Insulation is needed between the coils and the bare steel floor of each slot in a 320 V motor stator. Seen along the shaft, the floor is two flats that meet at 150 degrees with a 12 mm corner radius. Each flat runs 7 mm from that corner line to the side of a tooth. The steel is 40 mm long.

Over the floor lie the flanges of two coil bobbins, one from each tooth. They leave 0.25 mm above the steel, are 0.8 thick, and reach 6.9 mm from their tooth's centreline; the tooth is 6.4 wide. The wire starts right at the flange's edge. Along surfaces, wire to steel must be at least 3.5 mm.

Everything is potted in resin later. Windings may reach about 142 °C at standstill, the steel less. Quantity: 72,000 a year.

The gap fixes the thickness: 0.25 mm sheet. PET film cuts cleanly on a steel-rule die and takes a hot crease, and it is cheap. Its weak point is heat. PET is usually rated near 130 °C, so it relies on lying against the cooler steel, and a heat run must confirm that.

One crease of 30 degrees, with a 12 mm radius, follows the floor. Each leg is 6.6 mm, which stops 0.35 mm short of the tooth so the liner drops in without buckling.

The surface path from wire to steel then goes round the flange's 0.8 mm edge and 3.35 mm back under it to the liner's edge, about 4.1 mm. The liner is 49 mm long and stands 4.5 mm past the steel at both ends, so the path there is long enough too. Resin holds it, so it needs no tabs.

The model, in FreeCAD:

```python
"""Slot liner. Covers the yoke from tooth to tooth, under both flanges: 4 mm from wire to iron. Its crease lies along y."""

import math
import FreeCAD as App
import Part
from FreeCAD import Vector

TEETH = 12
TOOTH_W = 6.4
SLOT_R = 38
ROOT_R = 12
TOOTH_STEP = 360 / TEETH
PAPER_T = 0.25
LINER_L = 49
SLOT_HALF = SLOT_R * math.tan(math.radians(TOOTH_STEP / 2))
LINER_LEG = SLOT_HALF - TOOTH_W / 2 - 0.35


def polar(r, angle):
    return r * math.cos(math.radians(angle)), r * math.sin(math.radians(angle))


def corner_arcs(corners):
    """Start, middle and end of the arc at each corner; the corner itself where it is sharp."""
    points, arcs = [Vector(c[0], 0, c[1]) for c in corners], []
    for k, (corner, p) in enumerate(zip(corners, points)):
        r = corner[2] if len(corner) > 2 else 0
        a, b = (points[k - 1] - p).normalize(), (points[(k + 1) % len(points)] - p).normalize()
        half = a.getAngle(b) / 2
        arcs.append([p + a * (r / math.tan(half)), p + (a + b).normalize() * (r / math.sin(half) - r), p + b * (r / math.tan(half))] if r else [p])
    return arcs


def section(*corners):
    """The whole cross-section (x, z), to be extruded along y."""
    arcs, edges = corner_arcs(corners), []
    for arc, following in zip(arcs, arcs[1:] + arcs[:1]):
        if len(arc) == 3:
            edges.append(Part.Arc(*arc).toShape())
        edges.append(Part.LineSegment(arc[-1], following[0]).toShape())
    return Part.Face(Part.Wire(edges))


x, z = polar(LINER_LEG, TOOTH_STEP)
dx, dz = polar(PAPER_T, TOOTH_STEP + 90)
crease = (-PAPER_T * math.tan(math.radians(TOOTH_STEP / 2)), PAPER_T, ROOT_R - PAPER_T)
profile = section((-LINER_LEG, 0), (0, 0, ROOT_R), (x, z), (x + dx, z + dz), crease, (-LINER_LEG, PAPER_T))
liner = profile.translated(Vector(0, -LINER_L / 2, 0)).extrude(Vector(0, LINER_L, 0))

result = liner
Part.show(result)
```
